Design the strip that closes a cabinet's front below its two doors. Datum: the front plane, the cabinet's middle and the ground.

The cabinet's underside is at 90 mm. The door surround, flush with the front plane and 1220 mm wide, starts at 150 mm, level with this part's top. At each end a side panel shows a forward-facing strip 15 mm behind the front plane, from 608 mm out. Standing on top are a 20 mm square post in the middle, 22 to 42 mm back, and four steel blocks, 17 mm deep and 20 mm wide, centred 10 mm back at 414 and 564 mm to each side. The blocks are welded to the back of the door surround too. The outer blocks each carry a 5 kg door; the inner ones take 180 N forwards, 16 mm up, when a door hits its stop. The frame starts 22 mm back, and its floor sheet lies at 131.5 mm. The neighbours are steel. 20 a year.

The part needs a ledge for the post and blocks, a clean front, and ends that close against the side panels. One laser-cut sheet of 1.5 mm DC01 gives all three by folding. DC01 bends, welds and paints well.

The ledge is 42 mm deep, just to the back of the post. Its underside is at 148.5 mm, so it passes 17 mm over the floor sheet. The front is 60 mm high, from 90 to 150 mm. An 18 mm lip at the bottom stiffens the lower edge and stops 4 mm short of the frame.

At each end the front turns back 15 mm and lands on the side panel's strip, where it can be welded out of sight. These end folds stop 3 mm short of the part's top and bottom, so the bends don't run into each other.

The blocks stand close behind the front fold, the stiffest line of the ledge, and that suits the push from the door stops.

The part in build123d (millimetres):

```python
"""Sill."""

from build123d import *

BOTTOM = 90
INNER = 610  # half the width of the front
SKIN = 1.5
POST_X, SILL_TOP, LEDGE_X = 15, 150, 42  # front of the side panels' strips, top of the sill, back of the sill
PLANES = {"x": Plane.YZ, "y": Plane.XZ, "z": Plane.XY}
WAYS = {"x": Vector(1, 0, 0), "y": Vector(0, 1, 0), "z": Vector(0, 0, 1)}


def outline(points):
    """A polygon; a point's third number rounds that corner."""
    if sum(a[0] * b[1] - b[0] * a[1] for a, b in zip(points, [*points[1:], points[0]])) < 0:
        points = points[::-1]
    with BuildSketch(mode=Mode.PRIVATE) as sketch:
        Polygon(*[p[:2] for p in points], align=None)
        for p in points:
            if len(p) > 2 and p[2]:
                fillet(sketch.vertices().sort_by_distance((p[0], p[1], 0))[0], p[2])
    return sketch.sketch


def bent(points, t=SKIN, radius=None):
    """Section of bent sheet along points on its outer face; the metal lies left of their way."""
    radius = radius or t
    ways = [(Vector(*b) - Vector(*a)).normalized() for a, b in zip(points, points[1:])]
    outer, inner = [], []
    for k, p in enumerate(points):
        a, b = ways[max(k - 1, 0)], ways[min(k, len(ways) - 1)]
        left = Vector(-a.Y - b.Y, a.X + b.X) * (t / (1 + a.dot(b)))
        turn = a.cross(b).Z
        radii = (0, 0) if abs(turn) < 1e-6 else (radius + t, radius) if turn > 0 else (radius, radius + t)
        outer.append((*p, radii[0]))
        inner.append((p[0] + left.X, p[1] + left.Y, radii[1]))
    return outline(outer + inner[::-1])


def pad(sketch, axis, start, end, mode=Mode.ADD):
    """Extrudes a sketch along x (it is drawn in y, z), y (x, z) or z (x, y), or along a plane's normal."""
    plane, way = (PLANES[axis], WAYS[axis]) if isinstance(axis, str) else (axis, axis.z_dir)
    start, end = sorted((start, end))
    extrude([face.moved(Pos(way * start) * plane.location) for face in sketch.faces()], amount=end - start, dir=way, mode=mode)


BEND = 2 * SKIN  # outside radius


def front_returns(low, high):
    """A front panel whose ends turn back to the side panels' strips."""
    pad(bent([(POST_X, INNER), (0, INNER), (0, -INNER), (POST_X, -INNER)]), "z", low, high)


with BuildPart() as sill:
    pad(bent([(LEDGE_X, SILL_TOP), (0, SILL_TOP), (0, BOTTOM), (18, BOTTOM)]), "y", BEND - INNER, INNER - BEND)
    front_returns(BOTTOM + BEND, SILL_TOP - BEND)

result = sill.part
```
